In a robot's wrist, a 6 mm wide HTD 3M belt from a flanged 30-tooth pulley must turn a gear unit's input at the same speed, up to 3,750 rpm and 0.7 N m, and this part joins the two. Measured outwards from the input's end face (20 mm across, 6 mm bore, four M3 threads on a 13 mm circle), a 20 × 32 × 7 mm ball bearing lies from 0 to 7 mm and needs its inner ring carried, the belt's middle runs at 11.7 mm, and a fixed cover begins at 17 mm over the teeth. The part goes in from the cover's side with the bearing already on it, and the belt is slipped on afterwards; 800 a year.

Equal speed means 30 teeth, 27.9 mm across the tips. Everything else is a matter of stacking along the axis. A 20 mm journal, 7 mm long, carries the bearing's inner ring against a 23 mm shoulder. The teeth run from 8 to 15.5 mm, so the belt has 0.7 mm or more to each side, and 1.5 mm stays free to the cover.

Screw heads would use up that gap, so they are sunk in a recess 4.5 mm deep and 20 mm wide, which still leaves 2.7 mm under the grooves. Four M3 screws clamp the pulley to the input, and a 6 mm pilot, 3 mm long, centres it. There is no flange, as the driving pulley guides the belt.

Pilot, journal and blank are turned in one chucking, so that teeth and bearing run true to the input. The grooves and holes are then milled. Anodised 6061 is ample for a belt pull of 0.7 / 0.0143 = 49 N.

CAD program (CadQuery, mm):

```python
"""J5 pulley. The input's end face is z = 0, and outwards is -z; the z values in Reducer count from the gear unit's own seat."""

import math
import cadquery as cq

LEAD_IN = 0.5
SLIP = 0.02  # comes off the diameter of a pilot, or of a journal that slides
CLEARANCE_HOLE = {3: 3.4, 4: 4.5, 5: 5.5, 6: 6.6, 8: 9, 10: 11}

J5_REDUCER_SHAFT = (20, 2, 6)  # diameter, end z, bore
J5_REDUCER_END = (20, 6, 13, 4)  # input end that takes a bolted pulley: diameter, length, bolt circle, holes

J5_BELT_PITCH = 3
J5_BELT_DRIVEN = 30
HTD, HTD_FLANK = {5: (0.57, 1.17, 1.56, 2.16, 0.48), 3: (0.38, 0.8, 0.91, 1.28, 0.3)}, 7
J5_PULLEY_FACE = 7.5
J5_PULLEY_NECK = 8
J5_PULLEY_SHOULDER = 23
J5_PULLEY_COUNTERBORE = 4.5
PULLEY_BEARING = (20, 32, 7)  # bore, outside and width of the bearing on this pulley's journal


def tip_radius(pitch, teeth):
    return teeth * pitch / math.tau - HTD[pitch][0]


def groove_side(pitch, teeth):
    """One side of a groove that lies on x: its floor, both ends of its flank, the middle of its corner, and the start of the land."""
    (_, _, root, depth, corner), tip = HTD[pitch], tip_radius(pitch, teeth)
    slant = math.radians(HTD_FLANK)
    along = cq.Vector(math.cos(slant), math.sin(slant))
    across = cq.Vector(-math.sin(slant), math.cos(slant))
    low = cq.Vector(tip - depth + root, 0)
    beside = low + across * (root + corner)
    high = beside + along * (math.sqrt((tip - corner) ** 2 - beside.dot(across) ** 2) - beside.dot(along))
    outward = high.normalized()
    bend = high + (outward - across).normalized() * corner
    return low - cq.Vector(root, 0), low + across * root, high - across * corner, bend, outward * tip


def toothed(pitch, teeth, z0, z1):
    floor, foot, top, bend, land = groove_side(pitch, teeth)

    def at(point, turns, side=1):
        angle = turns * math.tau / teeth
        c, s = math.cos(angle), math.sin(angle)
        x, y = point.x, side * point.y
        return (c * x - s * y, s * x + c * y)

    profile = cq.Workplane("XY", origin=(0, 0, z0)).moveTo(*at(land, 0, -1))
    for k in range(teeth):
        profile = (
            profile
            .threePointArc(at(bend, k, -1), at(top, k, -1))
            .lineTo(*at(foot, k, -1))
            .threePointArc(at(floor, k), at(foot, k))
            .lineTo(*at(top, k))
            .threePointArc(at(bend, k), at(land, k))
            .threePointArc(at(cq.Vector(land.Length, 0), k + 0.5), at(land, k + 1, -1))
        )
    return profile.close().extrude(z1 - z0)


end = -J5_PULLEY_NECK - J5_PULLEY_FACE
floor = end + J5_PULLEY_COUNTERBORE
pilot = (J5_REDUCER_SHAFT[2] - SLIP) / 2
_, _, bolt_circle, holes = J5_REDUCER_END

# toothed rim with the counterbore for the screw heads
rim = toothed(J5_BELT_PITCH, J5_BELT_DRIVEN, end, -J5_PULLEY_NECK)
recess = cq.Workplane("XY", origin=(0, 0, end)).circle(J5_REDUCER_END[0] / 2).extrude(J5_PULLEY_COUNTERBORE)
rim = rim.cut(recess).faces("<Z").edges(cq.selectors.NearestToPointSelector((0, 0, end))).chamfer(0.3)

# shoulder, bearing journal and pilot
journal = (
    cq.Workplane("XY", origin=(0, 0, -J5_PULLEY_NECK))
    .circle(J5_PULLEY_SHOULDER / 2).extrude(J5_PULLEY_NECK - PULLEY_BEARING[2])
    .faces(">Z").workplane()
    .circle(PULLEY_BEARING[0] / 2).extrude(PULLEY_BEARING[2])
    .faces(">Z").edges().chamfer(0.3)
    .faces(">Z").workplane()
    .circle(pilot).extrude(3)
    .faces(">Z").edges().chamfer(LEAD_IN)
)

screw_holes = (
    cq.Workplane("XY", origin=(0, 0, floor))
    .polarArray(bolt_circle / 2, 180 / holes, 360, holes)
    .circle(CLEARANCE_HOLE[3] / 2).extrude(-floor)
)

result = rim.union(journal).cut(screw_holes)
```
